The aircraft's recovery parachute leaves through an opening in the upper skin. Please design its cover, one a year.

Positions are in mm left of the centreline and aft of the nose. The opening runs from 22 to 230 left and 965 to 1,516 aft, with 32 mm corners. The cover lies flush with the gently curved skin. A flange bonded below reaches 20 mm into the opening, its top 3.55 mm under the outer surface. It has M4 inserts on a line 10 mm inside the opening's edge.

Four 38 mm straps rise at 47.5 and 204.5 left, 1,145 and 1,458 aft, and run outward over the deck. A 90 mm rocket at 126 left, 1,043 aft, pushes the cover up from below. The pack behind it is 155 mm wide and 365 long.

The cover must hold against 3 kPa of suction, yet let go under 600 N.

The cover has to hold in flight and break on command, so I split it into a screwed rim and a lid, with a 1 mm gap between them. Six bridges, 3 mm wide and 1 mm thick, join the two.

Suction on the lid is 3 kPa · 0.174 · 0.517 m = 270 N. At about 27 MPa in shear each bridge holds 80 N, so together they hold 480 N, between the suction and the 600 N limit. The rocket pushes near the front, so the bridges go pair by pair. Their strength is to be tested.

The lid overlaps the flange by 3 mm, so it cannot be pressed in. The straps rise through notches open to the lid's edge, and the lid flies off without catching them. No screw sits where a strap crosses the rim.

I print it in PA12, 3.55 mm thick. That follows the skin's curve without a mould, which one piece a year would not repay.

The model, in build123d:

```python
"""Parachute hatch. A screwed rim, and a lid that lies on the flange's ledge. Six bridges of 80 N each hold the lid until the rocket
breaks them, pair by pair; the straps rise through open notches in its edges, so that it flies clear."""

import math
from functools import cache
from build123d import *

LEFT, RIGHT = HANDS = 1, -1
TOP, BELLY = FACES = 1, -1
AFT = (0, 1, 0)
BOND = 0.15
SEAM = 0.6  # gap round a hatch
CLEAR = {3: 3.4, 4: 4.5, 5: 5.5, 6: 6.6, 8: 8.4, 12: 12.5}


def corners(x0, x1, y0, y1, radius):
    return [(x0, y0, radius), (x1, y0, radius), (x1, y1, radius), (x0, y1, radius)]


SWEEP = 32
CHORD = 610
TAN, COS, SIN = (f(math.radians(SWEEP)) for f in (math.tan, math.cos, math.sin))
APEX_Y = 210  # where the leading edges would meet
JOINT_X = 485
KINK_X = 1260
WING_Z = 62
KINK_Y = APEX_Y + TAN * KINK_X
EDGE_HALF = 1.5  # half the thickness of a trailing edge
BODY_LENGTH, TAIL_SWEEP, TAIL_ROUND = 2286, 22, 20
NOSE_SLOPE, NOSE_ROUND, GLOVE_BLEND = 2.1, 160, 30
SHELL_WALL = 3.4
BODY_ROWS = {  # x, height, y of the crest, fullness ahead of it, hollowness behind it
    TOP: [(0, 188, 1050, 2.3, 1.7), (120, 184, 1060, 2.4, 1.8), (240, 167, 1080, 2.5, 2.0), (360, 141, 1105, 2.4, 2.2),
          (485, 122, 1130, 2.4, 2.5), (600, 114, 1150, 2.4, 2.7)],
    BELLY: [(0, 225, 940, 2.9, 1.5), (120, 220, 955, 2.9, 1.5), (240, 192, 1000, 2.4, 1.6), (360, 130, 1050, 2.2, 1.8),
            (485, 85, 1100, 2.4, 2.0), (600, 70, 1140, 2.4, 2.2)],
}
EAR_W = 22
ANCHOR_T = 3
HATCH_EDGE = 10
HATCHES = {  # outline, number of screw places, before those under a strap are left out
    "nose": ([(38, 530, 30), (128, 530, 45), (335, 901, 36), (38, 901, 30)], 15),
    "bay": (corners(22, 230, 965, 1516, 32), 24),
    "pump": (corners(44, 190, 1580, 1720, 30), 12),
}
STRAP_W, STRAP_T, STRAP_END_X = 38, 2, JOINT_X - EAR_W - ANCHOR_T
CHUTE_X = 126
PACK_W = 155
LID_INSET, LID_GAP, BRIDGE_W, BRIDGE_T, BRIDGE_Y = 16, 1, 3, 1, (1010, 1240, 1420)
RISER_X = {hand: CHUTE_X + hand * (PACK_W + STRAP_T) / 2 for hand in HANDS}
STRAPS = {"Left front": (1145, LEFT, 990), "Right front": (1145, RIGHT, 990), "Left rear": (1458, LEFT, 1755),
          "Right rear": (1458, RIGHT, 1760)}  # y at the pack, side, y at the strap's outer end
NORMAL_CHORD = CHORD * COS
SKIN_FRONT = 70
SKIN_REAR = 385
SKIN_REAR_H = 15.5
CREST_N = 195
CREST_H = {TOP: 32, BELLY: 27}
SKIN_R = {f: ((SKIN_REAR - CREST_N) ** 2 + (h - SKIN_REAR_H) ** 2) / (2 * (h - SKIN_REAR_H)) for f, h in CREST_H.items()}


def blend(rows, x):
    """The values of a table at x, on a smooth curve through its rows."""
    k = max([0, *(i for i in range(len(rows) - 1) if rows[i][0] <= x)])
    a, b, c, d = rows[max(k - 1, 0)], rows[k], rows[k + 1], rows[min(k + 2, len(rows) - 1)]
    step = c[0] - b[0]
    t = (x - b[0]) / step
    return [(1 + 2 * t) * (1 - t) ** 2 * b[i] + t * t * (3 - 2 * t) * c[i]
            + step * t * (1 - t) * ((1 - t) * (c[i] - a[i]) / (c[0] - a[0]) - t * (d[i] - b[i]) / (d[0] - b[0])) for i in range(1, len(b))]


def body_edges(x):
    """Leading and trailing edge of the centrebody: the forebody runs into the wing's glove."""
    forebody, glove = math.hypot(NOSE_SLOPE * x, NOSE_ROUND) - NOSE_ROUND, APEX_Y + TAN * math.hypot(x, TAIL_ROUND)
    tail = BODY_LENGTH - math.tan(math.radians(TAIL_SWEEP)) * (math.hypot(x, TAIL_ROUND) - TAIL_ROUND)
    return (forebody + glove - math.hypot(forebody - glove, GLOVE_BLEND)) / 2, tail


def body_zone(x, s, face):
    """y and z of the centrebody at the fraction s of its chord."""
    front, rear = body_edges(x)
    rows = BODY_ROWS[face]
    height, crest, full, hollow = blend([(-rows[1][0], *rows[1][1:]), *rows], abs(x))
    y = front + s * (rear - front)
    if y < crest:
        return y, face * height * math.sqrt(max(1 - ((crest - y) / (crest - front)) ** full, 0))
    v = (y - crest) / (rear - crest)
    return y, face * (height * (1 - hollow * v ** 2 + (hollow - 1) * v ** 3) + EDGE_HALF * v ** 2)


def aerofoil(n, face):
    """Height of the outer wing's section: a round nose, the arc of the skin, and a wedge."""
    radius = SKIN_R[face]
    if n > SKIN_REAR:
        return SKIN_REAR_H + (EDGE_HALF - SKIN_REAR_H) * (n - SKIN_REAR) / (NORMAL_CHORD - SKIN_REAR)
    if n >= SKIN_FRONT:
        return CREST_H[face] - radius + math.sqrt(radius ** 2 - (n - CREST_N) ** 2)
    height, rise, k = aerofoil(SKIN_FRONT, face), SKIN_FRONT * (CREST_N - SKIN_FRONT) / radius, max(n, 0) / SKIN_FRONT
    return 2 * (height - rise) * math.sqrt(k) + (2 * rise - height) * k


def panel_zone(x, s, face):
    """y and z of the inner wing, ruled from the body's side to the kink."""
    k = (abs(x) - JOINT_X) / (KINK_X - JOINT_X)
    root, kink = body_zone(JOINT_X, s, face), (KINK_Y + s * CHORD, WING_Z + face * aerofoil(s * NORMAL_CHORD, face))
    return tuple(a + k * (b - a) for a, b in zip(root, kink))


def skin(x, y, face, zone=None):
    """z of the skin over a point of the plan, and its outward normal."""
    zone = zone or (body_zone if abs(x) <= JOINT_X else panel_zone)

    def height(x, y):
        front, rear = zone(x, 0, face)[0], zone(x, 1, face)[0]
        return zone(x, (y - front) / (rear - front), face)[1]

    normal = Vector(height(x - 0.5, y) - height(x + 0.5, y), height(x, y - 0.5) - height(x, y + 0.5), 1)
    return height(x, y), normal.normalized() * face


def skin_z(x, y, face, depth=0, zone=None):
    z, normal = skin(x, y, face, zone)
    return z - depth / normal.Z


def seat(point, axis, across=None):
    return Location(Plane(origin=point, z_dir=axis, x_dir=across))


def on_skin(x, y, face, depth=0):
    z, normal = skin(x, y, face)
    return seat(Vector(x, y, z) - normal * depth, normal, Vector(AFT).cross(normal))


def curve(points):
    return Edge.make_spline([Vector(p) for p in points], parameters=list(range(len(points))))


def layer(x0, x1, y0, y1, face, outer, inner, zone=None):
    """What lies between two depths under the skin, over a rectangle of the plan."""
    sections = []
    for x in steps(x0, x1, max(round((x1 - x0) / 14), 3)):
        high, low = ([(x, y, skin_z(x, y, face, depth, zone)) for y in steps(y0, y1, max(round((y1 - y0) / 45), 6))]
                     for depth in (outer, inner))
        sections.append(Wire([curve(high), Edge.make_line(high[-1], low[-1]), curve(low[::-1]), Edge.make_line(low[0], high[0])]))
    return Solid.make_loft(sections)


def patch(outline, face, outer, inner):
    """The same, over any outline."""
    box = outline.bounding_box()
    with BuildPart() as part:
        add(layer(box.min.X - 4, box.max.X + 4, box.min.Y - 4, box.max.Y + 4, face, outer, inner))
        extrude(outline, amount=400, both=True, mode=Mode.INTERSECT)
    return part.part


def steps(start, end, count):
    return [start + (end - start) * k / count for k in range(count + 1)]


def rounded(points, grow=0):
    """A polygon through (x, y) or (x, y, radius)."""
    with BuildSketch() as sketch:
        Polygon(*[p[:2] for p in points], align=None)
        for x, y, radius in (p for p in points if len(p) > 2):
            fillet(sketch.vertices().sort_by_distance((x, y))[0], radius)
        if grow:
            offset(amount=grow)
    return sketch.sketch


def mirrored(points, hand=RIGHT):
    return [(hand * p[0], *p[1:]) for p in points]


def bores(places, diameter, depth, above=0):
    """Holes that go in at each place, against its z."""
    return [place * Solid.make_cylinder(diameter / 2, depth + above, Plane.XY.offset(-depth)) for place in places]


def strap_line(strap):
    """Start, end, and half the width measured along y."""
    y, hand, end_y = STRAPS[strap]
    start, end = Vector(RISER_X[hand], y), Vector(hand * STRAP_END_X, end_y)
    return start, end, STRAP_W / 2 / abs((end - start).normalized().X)


@cache
def hatch_screws(hatch, hand):
    """Evenly round the rim, but none under a strap."""
    outline, count = HATCHES[hatch]
    path = rounded(outline, -HATCH_EDGE).wire()
    spots = [(hand * p.X, p.Y) for p in (path @ (k / count) for k in range(count))]
    straps = [Edge.make_line(*strap_line(strap)[:2]) for strap in STRAPS]
    return [on_skin(x, y, TOP) for x, y in spots if all(line.distance_to((x, y)) > STRAP_W / 2 + 6 for line in straps)]


def hatch_lid(hatch, hand, openings=()):
    with BuildPart() as part:
        add(patch(rounded(mirrored(HATCHES[hatch][0], hand), -SEAM), TOP, 0, SHELL_WALL + BOND))
        add(bores(hatch_screws(hatch, hand), CLEAR[4], 6, 2), mode=Mode.SUBTRACT)
        for opening in openings:
            extrude(rounded(opening), amount=300, mode=Mode.SUBTRACT)
    return part.part


outline = HATCHES["bay"][0]
gap = rounded(outline, -LID_INSET) - rounded(outline, -LID_INSET - LID_GAP)
notches = [corners(start.X - 10, start.X + 10, start.Y - half - 4, start.Y + half + 4, 0.4) for start, _, half in map(strap_line, STRAPS)]
with BuildPart() as part:
    add(hatch_lid("bay", LEFT, notches))
    add(patch(gap, TOP, BRIDGE_T, 2 * SHELL_WALL), mode=Mode.SUBTRACT)
    with BuildSketch():
        add(gap)
        with Locations(*[(CHUTE_X, y) for y in BRIDGE_Y]):
            Rectangle(2 * PACK_W, BRIDGE_W, mode=Mode.SUBTRACT)
    extrude(amount=300, mode=Mode.SUBTRACT)

result = part.part
```
